Design the fixed stand of a test turntable; we build 20 a year, for indoor use. Datum: vertical axis, heights from the floor.

- Below: three wedges, tops at 80, radius 370, at 30, 150 and 270°; M16 studs at radius 400, 10° either side of each.
- Main bearings: Ø250, from 419 to 501, loaded from above; their cap takes eight M8 on Ø274 at 505.
- Motor stator: Ø310, from 296 to 376, loaded from below; its Ø356 clamp ring takes eight M8 on Ø330.
- Lower bearing carrier: Ø360 pilot, eight M10 on Ø390, face at 198.
- Cladding: skirt on a Ø898 rim, held by eight M6 at 100; top cover on six M6 on Ø650 at 529.
- Lock bush: Ø18, 16 long, radius 303 at 90° (the rear), top at 529.
- Rear: two M16 and two M25 cable glands at 162; two connector panels on top of the foot, at 79 and 101°, each with two M6 screws and an M6 for its earth lead.

Hands must reach an encoder below 176. Loads: 7 kN down, 425 N·m about the axis, 700 N·m overturning. Provide four M20 lifting threads.

Bearings and motor must share one axis in a stiff body, so this is one cored casting. Grey iron is stiff and damps vibration, and its weight low down does no harm. It is stress relieved before the seats are ground, so that they stay true.

A central barrel carries the bores and a tapered outer wall, 22 mm thick, carries the load to the foot. Six 18 mm ribs join them. The barrel is at least 30 mm thick round both the stator and the main bearings. A 14 mm lip with a Ø236 bore supports the bearings' outer rings from below, on a land 7 mm wide. The Ø242 core above it ends at 423, which leaves 4 mm to machine off the seat. If it ran down to 415, 4 mm below the seat, the land would be only 4 mm wide and the lip only 10 mm thick at its bore.

The stator stops against a machined shoulder of Ø302. Above it the cored room opens to Ø318, which leaves space for the end turns.

The foot is 36 mm thick, enough for the lifting threads. Two windows, 220 × 170 mm and centred at 220, give access to the encoder. The outer wall has 1.1° of draft.

The model, in build123d:

```python
"""Pedestal."""

import math
from dataclasses import dataclass
from build123d import *

PITCH = {3: 0.5, 4: 0.7, 5: 0.8, 6: 1, 8: 1.25, 10: 1.5, 12: 1.75, 16: 2, 20: 2.5}  # ISO 261 coarse
CLEAR = {3: 3.4, 4: 4.5, 5: 5.5, 6: 6.6, 8: 9, 10: 11, 12: 13.5, 16: 18, 20: 22}  # ISO 273
COUNTERBORE = {4: 8, 5: 10, 6: 11, 8: 15, 10: 18, 12: 20}  # DIN 974
DRILL_POINT = 140
EDGE = 0.5
SLOT_TRAVEL = 2
CLAMP_GAP = 1  # under caps and clamp rings: more than a matched bearing pair or a lamination stack may be short
DRAFT = 1.1  # of the sand castings
SLOPE = math.tan(math.radians(DRAFT))
STOCK = 4
CORE_ROUND = 6


@dataclass
class Holes:
    """Like holes that go into a face. depth: of the full diameter or the thread; seat: a counterbore's diameter and depth."""
    face: Plane
    at: list
    d: float
    depth: float
    kind: str = "drill"
    through: bool = True
    seat: tuple = None
    sink: float = 0
    pitch: float = 0
    run_out: float = 0

    @property
    def drill(self):
        return round(self.d - {"drill": 0, "ream": 0.2, "tap": self.pitch}[self.kind], 1)

    @property
    def drilled(self):
        return self.depth + (0 if self.through else self.run_out)

    @property
    def places(self):
        """Where the screws' heads bear."""
        return [self.face.location * Pos(x, y, -self.seat[1] if self.seat else 0) for x, y in self.at]


def tapped(face, at, m, depth, through=False, pitch=0):
    return Holes(face, at, m, depth, "tap", through, pitch=pitch or PITCH[m], run_out=3 * (pitch or PITCH[m]))


def bolted(face, at, m, depth, sunk=0):
    return Holes(face, at, CLEAR[m], depth, seat=(COUNTERBORE[m], sunk) if sunk else None)


def above(z):
    return Plane.XY.offset(z)


def below(z):
    return Plane((0, 0, z), (1, 0, 0), (0, 0, -1))


def polar(r, angle):
    return r * math.cos(math.radians(angle)), r * math.sin(math.radians(angle))


def radial(r, angle, z):
    return Plane((*polar(r, angle), z), (*polar(1, angle + 90), 0), (*polar(1, angle), 0))


def circle(d, count, start=0):
    return [polar(d / 2, start + 360 * k / count) for k in range(count)]


def stepped(*steps):
    """Half section from steps (diameter, from z, to z): up the outside, then down the bore."""
    return [(d / 2, z) for d, *ends in steps for z in ends]


BULGE_Y = 288
SHELL_D = 902
SHELL_TOP = 537
SHELL_SEAM_ANGLE = 20
SHOULDER_T = 8
SHOULDER_SCREWS = [polar(325, angle) for angle in (15, 125, 165)]  # each comes clear as the turning part above the stand is turned
SKIRT_T = 2
SKIRT_SCREW_Z = 100
SKIRT_SCREW_ANGLES = (4, 45, 135, 176)
FLOOR_PLATE_T = 20
WEDGE = (110, 100, 60)
WEDGE_ANGLES = (30, 150, 270)
STUD_R = 400
STUD_SPREAD = 10
STUDS = [polar(STUD_R, angle + side * STUD_SPREAD) for angle in WEDGE_ANGLES for side in (1, -1)]
EYE_ANGLES = (55, 125, 235, 305)
BASE_Z = FLOOR_PLATE_T + WEDGE[2]
BASE_D, BASE_TOP, BODY_D, BODY_WALL = SHELL_D - 2 * SKIRT_T, 116, 700, 22
DECK_Z, DECK_T, LEDGE_D, LEDGE_Z = 505, 32, 520, SHELL_TOP - SHOULDER_T
NECK_D, BARREL_D, BARREL_FOOT_D, BARREL_Z, BARREL_BORE = 310, 370, 424, 198, 360
BODY_RIBS, BODY_RIB = 6, 18
PANEL_R = 438
PANEL_ANGLES = (79, 101)
PANEL_SOCKETS = [(-32, 46), (32, 46)]
PANEL_SCREWS = [(-56, 30), (56, 30)]
FOOT_EARTH = (-40, 57)
SERVICE_WINDOW, SERVICE_WINDOW_Z, SERVICE_WINDOW_ROUND, SERVICE_ANGLES = (220, 170), 220, 40, (210, 330)  # to encoder, board and slip ring
GLANDS = {"Cable gland": (16, 7, 19, 23, (4.5, 10)), "Trunk gland": (25, 8, 29, 28, (11, 17))}  # thread, its length, flats, height, cables
GLAND_ROW, GLAND_PITCH, GLAND_SPREAD = ("Cable gland", "Trunk gland", "Trunk gland", "Cable gland"), 1.5, 4.6
GLAND_Z = BASE_TOP + PANEL_SOCKETS[0][1]
LOCK_AXIS = 17
LOCK_SEAT = 2
BUSH_D = 18
BUSH_L = 16
OUTER_LOCK_AT = (0, BULGE_Y - LOCK_SEAT + LOCK_AXIS)
SPACER_L = 16
CAP_SPIGOT = 4
STATOR_RIM = 4
HUB_COLLAR = 8
MAIN_BEARING = (180, 250, 33)
OUTER_MOTOR = (310, 231, 190, 80)
OUTER_ABUTMENT_D = 236
MAIN_TOP = DECK_Z - CAP_SPIGOT
MAIN_Z = MAIN_TOP - 2 * MAIN_BEARING[2] - SPACER_L
MAIN_LIP, OUTER_CAP_D, OUTER_CAP_SCREWS = 14, 294, circle(274, 8, 22.5)
OUTER_STACK_Z = 296
STATOR_SHOULDER, WINDING_ROOM_D = 8, 318  # the shoulder is bored; the cored room above it stands well off the end turns
OUTER_STACK_END = OUTER_STACK_Z + OUTER_MOTOR[3]
HUB_TOP = OUTER_STACK_END + HUB_COLLAR
OUTER_STATOR_SCREWS = circle(330, 8, 22.5)
CARRIER_SCREWS = circle(390, 8, 22.5)
FAR = 2000


def cutter(section):
    return Solid.revolve(Face(Wire.make_polygon([(r, 0, z) for r, z in section])), 360, Axis.Z)


def slot_cutter(h):
    with BuildPart() as tool:
        for wide, depth, taper in ((h.d, h.depth, 0), (h.d + 2 * EDGE, 2 * EDGE, 45)):
            with BuildSketch(below(0)):
                SlotCenterToCenter(SLOT_TRAVEL, wide)
            extrude(amount=depth, taper=taper)
    return tool.part.moved(h.face.location)


def cut(*patterns):
    """Drills, taps, reams, sinks and slots the holes in the part that is being built."""
    tools = [slot_cutter(h) for h in patterns if h.kind == "slot"]
    for h in (h for h in patterns if h.kind != "slot"):
        r, mouth = h.d / 2, [(h.d / 2, 0)]
        if h.seat:
            mouth = [(h.seat[0] / 2, 0), (h.seat[0] / 2, -h.seat[1]), (r, -h.seat[1])]
        if h.sink:
            mouth = [(h.sink / 2, 0), (r, r - h.sink / 2)]
        if h.through:
            end = [(r, -h.depth - 1), (0, -h.depth - 1)]
        else:
            point = h.drill / 2 / math.tan(math.radians(DRILL_POINT / 2))
            end = [(r, -h.depth), (h.drill / 2, -h.depth), (h.drill / 2, -h.drilled), (0, -h.drilled - point)]
        tool = cutter([(0, 1), (mouth[0][0], 1), *dict.fromkeys(mouth[not h.sink:] + end)])
        tools += [tool.moved(h.face.location * Pos(x, y)) for x, y in h.at]
    if tools:
        add(tools, mode=Mode.SUBTRACT)


def seat(face, d, depth, lead_in=EDGE):
    """A flat-bottomed bore with its lead-in."""
    section = dict.fromkeys([(0, 0), (d / 2 + lead_in, 0), (d / 2, -lead_in), (d / 2, -depth), (0, -depth)])
    add(cutter(section).moved(face.location), mode=Mode.SUBTRACT)


def outline(plane, points, grow=0, radius=0):
    if sum(a[0] * b[1] - a[1] * b[0] for a, b in zip(points, points[1:] + points[:1])) < 0:
        points = points[::-1]
    with BuildSketch(plane) as sketch:
        Polygon(*points, align=None)
        if grow:
            offset(amount=grow, kind=Kind.INTERSECTION)
        if radius:
            fillet(sketch.vertices(), radius)
    return sketch.sketch


def discs(plane, d, at=((0, 0),), bore=0):
    with BuildSketch(plane) as sketch:
        with Locations(*at):
            Circle(d / 2)
            if bore:
                Circle(bore / 2, mode=Mode.SUBTRACT)
    return sketch.sketch


def oblongs(plane, size, at=((0, 0),), radius=0):
    with BuildSketch(plane) as sketch:
        with Locations(*at):
            RectangleRounded(*size[:2], radius) if radius else Rectangle(*size[:2])
    return sketch.sketch


PANEL_FACES = [radial(PANEL_R, angle, BASE_TOP) for angle in PANEL_ANGLES]
GLAND_ANGLES = [angle + side * GLAND_SPREAD for angle in PANEL_ANGLES for side in (-1, 1)]
GLAND_FACES = [radial(BODY_D / 2 - (GLAND_Z - GLANDS[name][2] / 2 - BASE_TOP) * SLOPE, angle, GLAND_Z) for name, angle in zip(GLAND_ROW, GLAND_ANGLES)]
SHELL_HALVES = [Rot(0, 0, SHELL_SEAM_ANGLE), Rot(0, 0, SHELL_SEAM_ANGLE + 180)]
PEDESTAL_HOLES = [
    tapped(above(DECK_Z), OUTER_CAP_SCREWS, 8, 18),
    tapped(above(LEDGE_Z), [tuple((half * Pos(x, y)).position)[:2] for half in SHELL_HALVES for x, y in SHOULDER_SCREWS], 6, 14),
    tapped(below(OUTER_STACK_Z + CLAMP_GAP), OUTER_STATOR_SCREWS, 8, 16),
    tapped(below(BARREL_Z), CARRIER_SCREWS, 10, 22)]
PEDESTAL_FOOT_HOLES = [
    bolted(above(BASE_TOP), STUDS, 16, BASE_TOP - BASE_Z),
    tapped(above(BASE_TOP), [polar(STUD_R, angle) for angle in EYE_ANGLES], 20, BASE_TOP - BASE_Z, True),
    tapped(above(BASE_TOP), [tuple(face.from_local_coords((x, 0, -z)))[:2] for face in PANEL_FACES for x, z in (*PANEL_SCREWS, FOOT_EARTH)], 6, 12),
    *[tapped(radial(BASE_D / 2, SHELL_SEAM_ANGLE + half + angle, SKIRT_SCREW_Z), [(0, 0)], 6, 12) for half in (0, 180) for angle in SKIRT_SCREW_ANGLES],
    *[tapped(face, [(0, 0)], GLANDS[name][0], BODY_WALL, True, GLAND_PITCH) for name, face in zip(GLAND_ROW, GLAND_FACES)]]


def body_r(z):
    return BODY_D / 2 - (z - BASE_TOP) * SLOPE


def pedestal_blank():
    sole, foot, ledge, rim = BASE_Z - STOCK, BASE_TOP + STOCK, LEDGE_Z + STOCK, BASE_D / 2 + STOCK
    with BuildPart() as blank:
        revolve(outline(Plane.XZ, [(0, sole), (rim, sole), (rim - (foot - sole) * SLOPE, foot), (body_r(foot), foot), (body_r(ledge), ledge),
                                   (LEDGE_D / 2, ledge), (LEDGE_D / 2 - 12, DECK_Z - 2), (NECK_D / 2 + 6, DECK_Z - 2),
                                   (NECK_D / 2, DECK_Z + STOCK), (0, DECK_Z + STOCK)]), Axis.Z)
        fillet(blank.edges().filter_by(GeomType.CIRCLE).filter_by_position(Axis.Z, foot - 1, foot + 1).sort_by(SortBy.RADIUS)[0], CORE_ROUND)
    return blank.part


def pedestal_core():
    """The hollow round the motor barrel, between its ribs, the barrel's rough bore, and the service windows."""
    roof, sole, step = DECK_Z - DECK_T, BASE_Z - STOCK, OUTER_STACK_Z + 20
    with BuildPart() as core:
        with BuildSketch(Plane.XZ) as section:
            Polygon((0, sole), (body_r(sole) - BODY_WALL, sole), (body_r(roof) - BODY_WALL, roof), (NECK_D / 2, roof), (NECK_D / 2, MAIN_Z + 16),
                    (BARREL_D / 2, MAIN_Z - MAIN_LIP), (BARREL_D / 2, step + 10), (BARREL_FOOT_D / 2, step - 20), (BARREL_FOOT_D / 2, BARREL_Z - STOCK),
                    *stepped((BARREL_BORE - 2 * STOCK, BARREL_Z - STOCK, OUTER_STACK_Z - STOCK),
                             (OUTER_MOTOR[0] - 2 * STOCK, OUTER_STACK_Z - STOCK, OUTER_STACK_END - STOCK),
                             (OUTER_MOTOR[0] - 2 * (STATOR_RIM + STOCK), OUTER_STACK_END - STOCK, OUTER_STACK_END + STATOR_SHOULDER),
                             (WINDING_ROOM_D, OUTER_STACK_END + STATOR_SHOULDER, MAIN_Z - MAIN_LIP),
                             (OUTER_ABUTMENT_D, MAIN_Z - MAIN_LIP, MAIN_Z + STOCK), (MAIN_BEARING[1] - 2 * STOCK, MAIN_Z + STOCK, DECK_Z + STOCK)),
                    (0, DECK_Z + STOCK), align=None)
            fillet([v for v in section.vertices() if v.X > OUTER_CAP_D / 2 and v.Y > (step if v.X > WINDING_ROOM_D / 2 + 1 else HUB_TOP + 1)], CORE_ROUND)
        revolve(axis=Axis.Z)
        with BuildSketch(above(BARREL_Z + 30)):
            with PolarLocations(BODY_D / 4, BODY_RIBS):
                Rectangle(BODY_D / 2, BODY_RIB)
            Circle(BARREL_D / 2 - 1, mode=Mode.SUBTRACT)
        extrude(amount=DECK_Z - BARREL_Z - 30, mode=Mode.SUBTRACT)
        for angle in SERVICE_ANGLES:
            extrude(oblongs(radial(BODY_D / 2, angle, SERVICE_WINDOW_Z), SERVICE_WINDOW, radius=SERVICE_WINDOW_ROUND), -3 * BODY_WALL)
    return core.part


BASE_LAND_D = BODY_D + 36  # the foot is faced outside this

with BuildPart() as body:
    add(pedestal_blank())
    add(pedestal_core(), mode=Mode.SUBTRACT)
    extrude(discs(above(BASE_Z), BASE_D), LEDGE_Z - BASE_Z, mode=Mode.INTERSECT)
    extrude(discs(above(BASE_TOP), FAR, bore=BASE_LAND_D), 2 * STOCK, mode=Mode.SUBTRACT)
    extrude(discs(above(DECK_Z), BARREL_D), 2 * STOCK, mode=Mode.SUBTRACT)
    extrude(discs(below(BARREL_Z), BARREL_FOOT_D + STOCK), 2 * STOCK, mode=Mode.SUBTRACT)
    seat(above(DECK_Z), MAIN_BEARING[1], DECK_Z - MAIN_Z)
    seat(below(BARREL_Z), BARREL_BORE, OUTER_STACK_Z + CLAMP_GAP - BARREL_Z)
    seat(below(OUTER_STACK_Z + CLAMP_GAP), OUTER_MOTOR[0], OUTER_MOTOR[3] - CLAMP_GAP)
    seat(below(OUTER_STACK_END), OUTER_MOTOR[0] - 2 * STATOR_RIM, STATOR_SHOULDER + 1, lead_in=0)
    seat(Plane((*OUTER_LOCK_AT, LEDGE_Z)), BUSH_D, BUSH_L)
    cut(*PEDESTAL_HOLES, *PEDESTAL_FOOT_HOLES)

result = body.part
```
